A welded cabinet frame, 600 mm wide, needs this corner post at its front right and, turned half round, at its rear left: 1,600 a year, each 1,923 mm high from base beam to top. Measured from the post's outer front edge and its foot, side beams 30 mm wide butt against it 25 mm back, at heights up to 65, from 896 to 999 and from 1,830 mm; side panels 15.5 mm deep start 27 mm back and must lie within the cabinet's width; door hinges sit on the front face 10 mm inboard at 358 and 1,588 mm, with a 6.3 mm tapping screw 27 mm inboard at 1,598.6 mm. Rack panels 482.6 mm wide must pass between the posts, a door keeper needs a seat on the inner side reaching 14 mm back, and a lifting eye at the top may pull with 2.85 kN.

One folded section has to be door frame, panel seat and column, so I laser-cut it from 2 mm DC01 and give it four bends.

- **Front face:** 48 mm wide. Two posts leave 600 − 96 = 504 mm, enough for the 482.6 mm rack panels.
- **Inner return:** 14 mm deep, as the keeper's seat requires.
- **Outer side:** 25 mm deep, where it meets the ends of the side beams.
- **Step:** it goes 16 mm inward, so a 15.5 mm panel lies 0.5 mm inside the cabinet's width. A flange running back to 45 mm supports the panel's edge.

The flange would run into the side beams, so it is cut away at all three, with 3 mm to spare above and below where the post continues. About 180 mm² of steel is left there, and the lifting eye's pull gives a direct stress of 2,850 / 180 = 16 MPa.

A 5 mm pilot hole takes the tapping screw over the upper hinge.

The part in CadQuery (millimetres):

```python
"""Right post."""

import cadquery as cq

HALF_W = 300
HEIGHT = 1995
FRAME_T = 2
BASE_Z = (36, 72)
POST_W, POST_D = 48, 25
POST_RETURN, REBATE_X, REBATE_Y = 14, 16, 45
BEAM_W = 30
SILL_Z, MIDDLE_BEAM_Z, TOP_BEAM_Z = (BASE_Z[0], 137), (968, 1071), (1902, HEIGHT)
HINGE_Z = (430, 1660)
HINGE_T = 5
HINGE_WASHER = 1.6
ANTI_LIFT_X = 273
ANTI_LIFT_PILOT = 5
ANTI_LIFT_Z = HINGE_Z[1] + HINGE_WASHER + HINGE_T + 4


def upright_edges(body, corners):
    return body.edges("|Z").filter(
        lambda e: any(abs(e.Center().x - x) < 0.01 and abs(e.Center().y - y) < 0.01 for x, y in corners)
    )


near = [(-POST_W, POST_RETURN), (-POST_W, 0), (0, 0), (0, POST_D), (-REBATE_X, POST_D), (-REBATE_X, REBATE_Y)]
far = [
    (FRAME_T - POST_W, POST_RETURN),
    (FRAME_T - POST_W, FRAME_T),
    (-FRAME_T, FRAME_T),
    (-FRAME_T, POST_D - FRAME_T),
    (-REBATE_X - FRAME_T, POST_D - FRAME_T),
    (-REBATE_X - FRAME_T, REBATE_Y),
]

post = cq.Workplane("XY").polyline(near + far[::-1]).close().extrude(HEIGHT - BASE_Z[1])

# bends: the last one turns the other way
post = upright_edges(post, near[1:4] + [far[4]]).fillet(2 * FRAME_T)
post = upright_edges(post, far[1:4] + [near[4]]).fillet(FRAME_T)

for low, high in (SILL_Z, MIDDLE_BEAM_Z, TOP_BEAM_Z):  # the rebate gives way to the side beams
    notch = (
        cq.Workplane("XY")
        .box(
            BEAM_W + 1.5 * FRAME_T - REBATE_X,
            REBATE_Y - (POST_D - 2 * FRAME_T),
            high - low + 6,
            centered=False,
        )
        .translate((-BEAM_W, POST_D - 2 * FRAME_T, low - 3 - BASE_Z[1]))
    )
    post = post.cut(notch)

anti_lift_pilot = (
    cq.Workplane("XZ")
    .center(ANTI_LIFT_X - HALF_W, ANTI_LIFT_Z - BASE_Z[1])
    .circle(ANTI_LIFT_PILOT / 2)
    .extrude(-FRAME_T)
)
post = post.cut(anti_lift_pilot)

result = post
```
